This is the foot of a sighting collimator. It locates the device on a gun's steel rail and carries its post and clamping lever. Heights are from the rail's top, y from the post's axis.

- Rail: 60 degree dovetail, top from y = -27 to +21, 18 mm high, 80 mm long.
- Post: upright tube, 35 mm outside, lower end at height 8.
- Lever pivot: vertical screw at y = 33 with a 7.94 mm shank, 8 mm long. Its shoulder bears upward at height 0, its nut downward at height 10.
- The lever turns below height 0. Its upright paddle starts 14 mm from the pivot, must swing at least 120 degrees and needs a stop each way.
- The lever's cam presses on the flank at y = +21. The pivot takes up to 600 N away from the rail and 350 N downward.
- Repeat on the rail within 0.5 mrad, with some grit about.
- Outdoors; 300 a year.

Angle rules this part: 0.5 mrad over a 62 mm base is 0.03 mm. I run the hook and both seats along the full 62 mm and relieve the roof by 1.5 mm between the seats, so there is little surface to wipe. A slot 2 mm wide and 1 mm deep in the hook's corner takes grit and the rail's sharp edge.

The part is milled from 6061 block, the hook with a dovetail cutter. The post stands 9 mm deep in a 35.2 mm socket and is welded to a low coned collar. Hook and seats keep 0.6 mm of stock until after welding, so distortion is cut away.

The lug is 10 mm thick with a 9.5 mm nose round an 8 mm reamed hole. The shank fills 8 mm of that depth, so at 600 N the hole bears 600/(8 × 8) = 9.4 MPa on average. The lug's 45 degree sides stop the paddle after about 88 degrees either way.

The part in CadQuery (millimetres):

```python
"""Base. z = 0 is the hook's underside; the rail's top, the brief's height 0, is at z = 14."""

import cadquery as cq
import math

BASE_L, BASE_H, BASE_R, TOP_R = 62, 27, 2, 1.5
HOOK_SIDE, LUG_SIDE = -35.5, 22.5
FLANK = 60
SEAT_Z, SEAT_RELIEF, HOOK_Y = 14, 1.5, -27
RELIEF_Y = (-20, 8)
CORNER_W, CORNER_DEPTH = 2, 1  # slot in the hook's corner, for grit and the rail's edge
PAD_L, PAD_H, HOOK_LAND = 12, 2.5, 1.5
COLLAR_D, COLLAR_H, COLLAR_TAPER = 41.5, 4, 30
SOCKET_D, SOCKET_Z = 35.2, 22
PIVOT_Y, PIVOT_HOLE = 33, 8  # hole reamed in the lug
LUG_R, LUG_TOP, LUG_BLEND = 9.5, 24, 8.5
LUG_FOOT = LUG_R * math.sqrt(2) + PIVOT_Y - LUG_SIDE  # where its 45 degree flanks meet the base
SLANT = 1 / math.tan(math.radians(FLANK))
HOOK_TIP = HOOK_Y + (SEAT_Z - PAD_H - HOOK_LAND) * SLANT

base = (
    cq.Workplane("XY", origin=(0, (HOOK_SIDE + LUG_SIDE) / 2, 0))
    .box(BASE_L, LUG_SIDE - HOOK_SIDE, BASE_H, centered=(True, True, False))
    .edges("|Z").fillet(BASE_R)
    .faces(">Z").edges().fillet(TOP_R)
)

lug = (
    cq.Workplane("XY")
    .polyline([(-LUG_FOOT, LUG_SIDE), (LUG_FOOT, LUG_SIDE), (0, LUG_SIDE + LUG_FOOT)])
    .close()
    .extrude(LUG_TOP)
    .edges("|Z and >Y").fillet(LUG_R)
)
base = (
    base.union(lug)
    .edges("|Z")
    .filter(lambda e: abs(abs(e.Center().x) - LUG_FOOT) < 0.01)
    .fillet(LUG_BLEND)
)

collar = (
    cq.Workplane("XY", origin=(0, 0, BASE_H))
    .circle(COLLAR_D / 2)
    .extrude(COLLAR_H, taper=COLLAR_TAPER)
)
socket = (
    cq.Workplane("XY", origin=(0, 0, SOCKET_Z))
    .circle(SOCKET_D / 2)
    .extrude(BASE_H + COLLAR_H - SOCKET_Z)
)
base = base.union(collar).cut(socket)

(left, right), roof, far = RELIEF_Y, SEAT_Z + SEAT_RELIEF, PIVOT_Y + LUG_R
channel = (
    cq.Workplane("YZ")
    .polyline([
        (HOOK_TIP - PAD_H, 0), (HOOK_TIP, PAD_H), (HOOK_TIP, PAD_H + HOOK_LAND), (HOOK_Y, SEAT_Z),
        (left, SEAT_Z), (left, roof), (right, roof), (right + SEAT_RELIEF, SEAT_Z),
        (far, SEAT_Z), (far, 0),
    ])
    .close()
    .extrude(BASE_L, both=True)
)

gap = BASE_L / 2 - PAD_L  # between the two pads under the hook
pad_gap = (
    cq.Workplane("XZ")
    .polyline([(-gap, 0), (PAD_H - gap, PAD_H), (gap - PAD_H, PAD_H), (gap, 0)])
    .close()
    .extrude(BASE_L, both=True)
)

corner = (
    cq.Workplane("YZ", origin=(0, HOOK_Y, SEAT_Z))
    .transformed(rotate=(0, 0, -FLANK / 2))
    .center(CORNER_W - CORNER_DEPTH, 0)
    .rect(2 * CORNER_W, CORNER_W)
    .extrude(BASE_L, both=True)
)

pivot = cq.Workplane("XY", origin=(0, PIVOT_Y, 0)).circle(PIVOT_HOLE / 2).extrude(LUG_TOP)

result = base.cut(channel).cut(pad_gap).cut(corner).cut(pivot)
```
